Four 50 mL conical tubes of reagent hang on the left of a bench-top dispenser, and we need 300 holders a year for them. Measured from the machine's middle, x to the right and y to the rear, the tubes' axes stand at (-159.6, 13.3), (-158.7, -23.7), (-143.6, -57.5) and (-116.7, -82.8) mm; a tube is 29.3 mm across under a 34.5 mm cap, and an insert with a 36 mm flange may take its place. The holder hangs from the flat underside of a dock plate, which has M4 threads at (-121, -3) and (-108, -45); a hand may lean on any tube with 25 N, nothing may reach more than 200 mm from the middle, and spills are wiped off with 70 % ethanol.

The four axes lie on an arc, 37 mm apart, so the holder is a curved band 38 mm wide with four 30.5 mm holes. A tube has 0.6 mm of room a side, and its cap rests on a 2 mm ring. That leaves 6.5 mm between holes and 3.75 mm outside them.

Two arms, 14 mm wide, run from the band to the threads. The worst lean is on the second tube, 43 mm from its screw: 25 N × 43 mm = 1,075 N mm. If one arm took it all, on just the 5 mm of width beside the countersink, the stress in 5 mm plate would be 1,075 / (5 × 5² / 6) = 52 MPa. 6061-T6 yields at about 270 MPa.

It is milled from plate, as 300 a year of one flat outline needs no tooling. The inside corners are rounded to 3.2 mm for the cutter. The screws are countersunk from below, so the underside wipes clean, and nickel plating protects the aluminium.

The model, in build123d:

```python
"""Left wing."""

import math
from build123d import *

WING_T, WING_W, TUBE_HOLE = 5, 38, 30.5  # 50 mL tube, 29.3 under its cap
WING_CENTRE, WING_R, WING_FROM, WING_STEP = (-67, -3), 94, 170, 22.7
RIGHT_TUBES = [(139.5, -52), (145, -15)]
CLEAR = {2: 2.4, 2.5: 2.9, 3: 3.4, 4: 4.5}
FACING = {"+z": Rot(), "-z": Rot(X=180), "+x": Rot(Y=90), "-x": Rot(Y=-90), "+y": Rot(X=-90), "-y": Rot(X=90)}


def at(points, z=0, facing="+z"):
    """Places at plan points and one height, or at points in space, with their z axis facing one way."""
    return [Pos(*(*p, z)[:3]) * FACING[facing] for p in points]


def polar(p, r, angle):
    return p[0] + r * math.cos(math.radians(angle)), p[1] + r * math.sin(math.radians(angle))


def heading(p, q):
    return math.degrees(math.atan2(q[1] - p[1], q[0] - p[0]))


def countersunk():
    """Seat of an M4 countersunk screw."""
    CounterSinkHole(CLEAR[4] / 2, 4.5, counter_sink_angle=90)


def block(xs, ys, radius=0, mode=Mode.ADD):
    """A rectangle between two x and two y."""
    with Locations((sum(xs) / 2, sum(ys) / 2)):
        size = abs(xs[1] - xs[0]), abs(ys[1] - ys[0])
        RectangleRounded(*size, radius, mode=mode) if radius else Rectangle(*size, mode=mode)


def track(points, width, mode=Mode.ADD):
    """A round-ended band through the points."""
    for p, q in zip(points, points[1:]):
        with Locations(Pos((p[0] + q[0]) / 2, (p[1] + q[1]) / 2) * Rot(Z=heading(p, q))):
            SlotCenterToCenter(math.dist(p, q), width, mode=mode)


def blend(sketch, radius):
    """Rounds the inside corners of a sketch, as a cutter leaves them."""
    face = sketch.sketch_local.face()
    fillet([v for v in sketch.vertices() if sum(face.is_inside(polar((v.X, v.Y), 0.05, a + 1)) for a in range(0, 360, 10)) > 19], radius)


LEFT_TUBES = [polar(WING_CENTRE, WING_R, WING_FROM + k * WING_STEP) for k in range(4)]
WING_SCREWS = {-1: [(-108, -45), (-121, -3)], 1: [(113, -43.5), (119, -35.5)]}
side = -1

tubes = LEFT_TUBES if side < 0 else RIGHT_TUBES
with BuildPart() as holder:
    with BuildSketch() as plan:
        if side < 0:
            SlotArc(Edge.make_three_point_arc(tubes[0], tubes[1], tubes[3]), WING_W)
            for p, q in zip(WING_SCREWS[side], (tubes[2], tubes[1])):
                track([p, q], 14)
        else:
            track(tubes, WING_W)
            block((107, tubes[0][0]), (-53, -29), 6)
        blend(plan, 3.2)
    extrude(amount=WING_T)
    with Locations(tubes):
        Hole(TUBE_HOLE / 2)
    with Locations(at(WING_SCREWS[side], 0, "-z")):
        countersunk()

result = holder.part
```
